Three ball screws must turn together to draw a carriage squarely into a training arm's hand, and each needs a gear on its end; that makes three a year. The driving gear in the middle has 75 teeth of module 2, 20° pressure angle and 10 mm width, and each screw's axis is 115 mm from its centre. The screw ends in an 8 mm journal with a flat 3 mm from its axis and 27 mm long; each gear passes up to 1.4 N m at about 60 rpm, in both directions, inside a closed housing.

The distance settles the teeth: 115 mm at module 2 means 115 teeth in all, so this gear has 40. Its pitch diameter is 80 mm, and 1.4 N m loads the teeth with only 35 N. Plain C45 is ample without hardening, and blackening is enough protection inside the housing.

The blank is turned and reamed, then hobbed. The toothed rim is 10 mm wide like its partner, with 0.1 mm taken off the tooth thickness so that the pair never binds.

A hub 26 mm across and 10 mm long stands beside the teeth. It gives room for an M4 set screw that bears on the journal's flat, clear of the rim. With the hub, the gear grips 20 mm of journal, which keeps it from wobbling. At this torque a keyway would only add a broaching step.

CAD program (FreeCAD, mm):

```python
"""Screw gear."""

import math
import FreeCAD as App
import Part
from FreeCAD import Vector

GEAR_MODULE = 2
GEAR_W = 10
GEAR_HUB = (26, 10)
GEAR_BACKLASH = 0.1
SCREW_TEETH = 40
SMALL_SHAFT = 8


def polar(r, angle, z=0):
    return Vector(r * math.cos(math.radians(angle)), r * math.sin(math.radians(angle)), z)


def gear_face(module, teeth, pressure_angle, backlash):
    """Involute teeth, one of them on +x."""
    alpha, r = math.radians(pressure_angle), module * teeth / 2
    base, root, tip = r * math.cos(alpha), r - 1.25 * module, r + module

    def flank(radius, centre, side):
        roll = math.acos(min(1, base / radius))
        half = (math.pi * module / 2 - backlash) / (2 * r) + math.tan(alpha) - alpha - math.tan(roll) + roll
        return polar(radius, centre + side * math.degrees(half))

    radii, edges = [max(base, root) + (tip - max(base, root)) * k / 4 for k in range(5)], []

    def flank_edges(at, side):
        """From the root to the tip."""
        involute = Part.BSplineCurve()
        involute.interpolate([flank(q, at, side) for q in radii])
        foot = [Part.LineSegment(flank(root, at, side), flank(base, at, side)).toShape()] if base > root else []
        return foot + [involute.toShape()]

    for at in (360 * k / teeth for k in range(teeth)):
        edges += flank_edges(at, -1)
        edges.append(Part.Arc(flank(tip, at, -1), polar(tip, at), flank(tip, at, 1)).toShape())
        edges += reversed(flank_edges(at, 1))
        edges.append(Part.Arc(flank(root, at, 1), polar(root, at + 180 / teeth), flank(root, at + 360 / teeth, -1)).toShape())
    return Part.Face(Part.Wire(edges))


def rims(shape, radius):
    """The round edges of a radius."""
    return [e for e in shape.Edges if isinstance(e.Curve, Part.Circle) and abs(e.Curve.Radius - radius) < 1e-6]


def spur(teeth, shaft):
    """A set screw on +x bears on the ball screw's flat."""
    bore, (hub_d, hub_l) = shaft / 2 + 0.01, GEAR_HUB
    height = GEAR_W + hub_l

    hub = Part.makeCylinder(hub_d / 2, hub_l, Vector(0, 0, GEAR_W))
    hub = hub.makeChamfer(0.5, [e for e in rims(hub, hub_d / 2) if e.CenterOfMass.z > height - 0.01])

    gear = gear_face(GEAR_MODULE, teeth, 20, GEAR_BACKLASH).extrude(Vector(0, 0, GEAR_W))
    gear = gear.fuse(hub).cut(Part.makeCylinder(bore, height))
    gear = gear.makeChamfer(0.3, rims(gear, bore))

    # M4, through the hub's wall into the bore
    screw = Part.makeCylinder(4 / 2, hub_d / 2 - 1, Vector(hub_d / 2, 0, GEAR_W + hub_l / 2), Vector(-1, 0, 0))
    return gear.cut(screw)


result = spur(SCREW_TEETH, SMALL_SHAFT)
Part.show(result)
```
